Two wheel axles on opposite sides of a rail cart lie in line and must turn as one, passing up to 100 N m in either direction at 190 rpm. Measured from the cart's middle, their facing ends are at ±280 mm; each is 24.8 mm in diameter from there out to 319, where it thickens, and has an 8 mm cross hole at 298 for a spring pin. Frame walls stand at ±322, a beam runs 24.7 mm from the common axis, and a turning 28 mm shaft crosses above with its surface 18.8 mm from that axis, so the connection must stay inside them; 300 are needed a year.

A tube that slips over both ends joins them without machining more shaft. Precision tube of 32 × 3.5 mm in S235 has a 25 mm bore, which leaves 0.2 mm on the axle ends for easy fitting. It needs only sawing and two cross holes drilled in a jig, then zinc plating.

Length is 632 mm. Each end covers 36 mm of axle, with the pin at its middle, and stops 3 mm before the axle thickens. The outside clears the beam by 8.7 mm and the crossing shaft by only 2.8 mm, so the tube can't be made much thicker outside.

Torsion is light: 100,000 × 16/64,600 = 25 MPa. The pin holes decide the wall. At the wall's mean radius of 14.25 mm each side of the pin presses with 3.5 kN on 8 × 3.5 mm, which is 125 MPa.

The part in OpenSCAD (millimetres):

```openscad
// Cross tube.

$fn = 96;

TUBE_D = 32;
TUBE_WALL = 3.5;
TUBE_HALF = 316;
TUBE_PIN_X = 298;
TUBE_PIN_D = 8;
eps = 0.01;

difference() {
    cylinder(d = TUBE_D, h = 2 * TUBE_HALF, center = true);
    cylinder(d = TUBE_D - 2 * TUBE_WALL, h = 2 * TUBE_HALF + 2 * eps, center = true);
    for (s = [-1, 1])
        translate([0, 0, s * TUBE_PIN_X])
            rotate([0, 90, 0])
                cylinder(d = TUBE_PIN_D, h = 2 * TUBE_D, center = true);
}
```
